- Top of a motor's rotor. It joins shaft, magnet ring and propeller, and turns anticlockwise at 18,000 rpm, seen from above.
- Datum: top face of the upper bearing's inner ring (4.2 mm across), z = 0.
- Shaft: ground to 2.99 mm, standing up to z = 6.2; its last 0.7 mm is reduced to 2.5 mm.
- Steel ring: bore 25.5, outside 27.9, top edge at z = 1.6.
- Fourteen magnets, 4 mm wide, are bonded inside the ring with their tops at z = 0.3. They need even spacing.
- Coils below reach z = 1.4 and need cooling air.
- Propeller: hub 6 mm thick, bore 5.1 mm, clamped by an M5 × 0.8 nut with 7 mm of thread.
- Loads: thrust 4.3 N, torque 0.05 N m.
- 4,000 a year.

Everything here must run true to the shaft, so the cap is turned from 6061 bar and then milled. The shaft is pressed into a 2.97 mm seat until it stands on the hole's flat floor, which sets its height. A 4.2 mm nose touches only the bearing's inner ring.

A spigot of 25.56 mm presses into the steel ring. Fourteen notches, 4.1 mm wide, in its lower edge hold the magnets' tops at equal spacing while the adhesive sets.

The propeller sits on a flat at z = 6.3, round a solid M5 stud that leaves 5.8 mm for the nut. The thread is right-handed: drag on an anticlockwise propeller tightens it.

Five windows, 7.5 mm wide, run out through the crown's rim and let air past the coils. The spokes between them are at least 3.3 mm wide and about 2.4 mm thick there; the torque puts little more than 1 N on each. The underside clears the coils by 1 mm.

CAD program (CadQuery, mm):

```python
"""Bell cap. The brief's datum is at z = TUBE_TOP here, 11.2 mm above the program's origin."""

import cadquery as cq

BREAK = 0.3
BEARING_BORE = 3
INNER_RING_D = 4.2
LAMINATION_T, LAMINATIONS, STATOR_Z = 0.35, 12, 7
STACK = LAMINATION_T * LAMINATIONS
TUBE_TOP = STATOR_Z + STACK
BELL_D = 27.9
RING_BORE = 25.5
RING_TOP = 12.8
PRESS = 0.03
SPIGOT_D = RING_BORE + 2 * PRESS
POLES = 14
MAGNET_W = 4
MAGNET_H = 5
MAGNET_Z = 6.5
SPIGOT_Z, RECESS_D, RECESS_Z, CAP_HUB_D, CAP_NOSE_H = 10.9, 23.6, 13.6, 7, 0.5
CAP_CROWN = [(BELL_D / 2, 14.2), (12.6, 15.2), (5.5, 16.4), (5, 16.9)]
WINDOWS, WINDOW_IN, WINDOW_W, WINDOW_R, WINDOW_Z = 5, 6.5, 7.5, 2.2, 13.3
SEAT_Z = 17.5
STUD_D = 5
STUD_TOP = 29.3
SHAFT_D = BEARING_BORE - 0.01  # a slide fit in both bearings: the bell goes in without a press, and pulls out once its clip is off
SHAFT_SEAT = 5.6
SHAFT_SEAT_D = SHAFT_D - 0.02
SHAFT_PILOT_D = 2.8
SHAFT_PILOT = 6.2
SHAFT_TOP = TUBE_TOP + SHAFT_PILOT  # the shaft is pressed until its tip stands on the hole's flat floor


def turned(profile):
    """The half section (r, z) of a round piece."""
    return cq.Workplane("XZ").polyline(profile).close()


CAP_TOP = [*CAP_CROWN, (CAP_CROWN[-1][0], SEAT_Z), (STUD_D / 2, SEAT_Z), (STUD_D / 2, STUD_TOP - 0.6), (STUD_D / 2 - 0.6, STUD_TOP)]
CAP_SPIGOT = [(SPIGOT_D / 2 - BREAK, SPIGOT_Z), (SPIGOT_D / 2, SPIGOT_Z + BREAK), (SPIGOT_D / 2, RING_TOP), (BELL_D / 2, RING_TOP)]


def make_bell_cap():
    seat, pilot, nose = SHAFT_SEAT_D / 2, SHAFT_PILOT_D / 2, TUBE_TOP + CAP_NOSE_H
    hole = [(0, SHAFT_TOP), (pilot, SHAFT_TOP), (pilot, TUBE_TOP + SHAFT_SEAT), (seat, TUBE_TOP + SHAFT_SEAT), (seat, TUBE_TOP + BREAK), (seat + BREAK, TUBE_TOP)]
    under = [(INNER_RING_D / 2, TUBE_TOP), (INNER_RING_D / 2, nose), (CAP_HUB_D / 2, nose), (CAP_HUB_D / 2, RECESS_Z), (RECESS_D / 2, RECESS_Z), (RECESS_D / 2, SPIGOT_Z)]
    cap = turned(hole + under + CAP_SPIGOT + CAP_TOP + [(0, STUD_TOP)]).revolve(360, (0, 0, 0), (0, 1, 0))

    # vents, which run out through the crown's rim
    window = (
        cq.Workplane("XY", origin=(WINDOW_IN, 0, WINDOW_Z))
        .box(BELL_D / 2, WINDOW_W, SEAT_Z - WINDOW_Z, centered=(False, True, False))
        .edges("|Z")
        .fillet(WINDOW_R)
    )
    for i in range(WINDOWS):
        cap = cap.cut(window.rotate((0, 0, 0), (0, 0, 1), i * 360 / WINDOWS))

    # notches that space the magnets
    notches = (
        cq.Workplane("XY")
        .polarArray(RECESS_D / 2, 0, 360, POLES)
        .rect(3, MAGNET_W + 0.1)
        .extrude(MAGNET_Z + MAGNET_H)
    )
    return cap.cut(notches)


result = make_bell_cap()
```
